One plate on the machine's bed has to end the travel of a heavy moving tower. A second frame, the portal, must pass the same plate freely. Five a year.

Measure outward from the bed beam's vertical side face, and upward from the floor. The beam spans 30 to 130 mm, with 18 mm corner radii.
- A rubber buffer, 40 mm in diameter with an M8 x 23 stud, sits 20 mm out and 214 mm up. It faces the tower, along the track.
- A tubular switch target, 12 mm in diameter, sits on the same face, 34 mm out and 191 mm up. Its M5 screw reaches 9 mm past it.
- The portal's shoe passes 18 mm inboard of the beam face. Its arm passes above 248 mm, and a tongue hanging from the arm passes from 52 mm outward, down to 188 mm.

At worst the tower's drive pushes with its peak force, 3.5 kN.

Between the portal's shoe and its tongue there is only a narrow lane, so the stop is an upright plate standing in it, with its face across the track. It is laser-cut from S235 and welded to the beam by one edge.

The head is 38 mm wide and ends 40 mm out and 234 mm up. That leaves 12 mm to the passing tongue and about 14 mm under the arm.

Thickness follows from bending. The flat of the beam ends at 112 mm, so the buffer's lever is 102 mm: 3,510 N x 102 mm = 358 N m. The plate is 41 mm wide there, and at 25 mm thick its modulus is 4,270 mm³, giving 84 MPa. The same 25 mm takes the whole M8 stud.

Both threads are cut after welding. The M5 hole for the switch target is blind.

The model, in CadQuery:

```python
"""Tower stop plate.

The origin lies on the beam's side face, 52 mm above the floor. x runs inward, so what is outward is negative; y runs up, z toward the tower.
"""

import math
import cadquery as cq

PITCH = {3: 0.5, 4: 0.7, 5: 0.8, 6: 1, 8: 1.25, 10: 1.5, 12: 1.75, 20: 2.5}  # ISO 261
GROUND = 0.5  # comes off each ground seat after welding

G35_HEIGHT = 55  # a profile rail and its blocks, ISO 12090
SWITCH_SIZE = (36, 12, 6)
SWITCH_SPOT = 12
SWITCH_INSET = 18
TRAVEL_TRIP = 20
DOG = (12, 3)
DOG_GAP = 1.5
BUFFER_H = 30
DOG_LENGTH = BUFFER_H + SWITCH_INSET - SWITCH_SPOT + TRAVEL_TRIP
DOG_RISE = SWITCH_SIZE[2] + DOG_GAP + DOG[0] / 2
BEAM, BEAM_X, BEAM_TOP = (150, 100, 9), 545, 130  # tubes: width, height, wall
BED_OUTER = BEAM_X + BEAM[0] / 2
PAD = (60, 20 - GROUND)
RAIL_Z = BEAM_TOP + PAD[1]
FOOT_Z, FOOT_T = RAIL_Z + G35_HEIGHT, 20 - GROUND
BUFFER_Z = FOOT_Z + FOOT_T / 2
LANES, STOP_PLATE_T, STOP_PLATE_Z = (-640, -692), 25, 52  # the tower's and the portal's inner stop; each frame passes the other's with 12 to spare
LANE_DOG_X = [lane - 14 for lane in LANES]
DOG_SCREW = (5, 65)  # diameter, length

k = 0

x, z = LANES[k] + BED_OUTER, BUFFER_Z - STOP_PLATE_Z
dog_spot = (LANE_DOG_X[k] + BED_OUTER, FOOT_Z - DOG_RISE - STOP_PLATE_Z)

d, length = DOG_SCREW
thread = math.ceil(length - DOG_LENGTH + 2 * PITCH[d])
core = thread + math.ceil(2 * PITCH[d])

stop = (
    cq.Workplane("XY")
    .polyline([(0, 0), (0, 2 * z / 3), (x + 18, z - 20), (x + 18, z + 20), (x - 20, z + 20), (x - 20, z / 2), (-44, 0)])
    .close()
    .extrude(STOP_PLATE_T)
)
stop = stop.faces(">Z").workplane(origin=(0, 0, 0)).pushPoints([(x, z)]).hole(8)

# tapped blind for the dog's screw
stop = (
    stop.faces(">Z").workplane(origin=(0, 0, 0))
    .pushPoints([dog_spot])
    .hole(round(d - PITCH[d], 1), core)
)
stop = (
    stop.faces(">Z").workplane(origin=(0, 0, 0))
    .pushPoints([dog_spot])
    .hole(d, thread)
)

result = stop
```
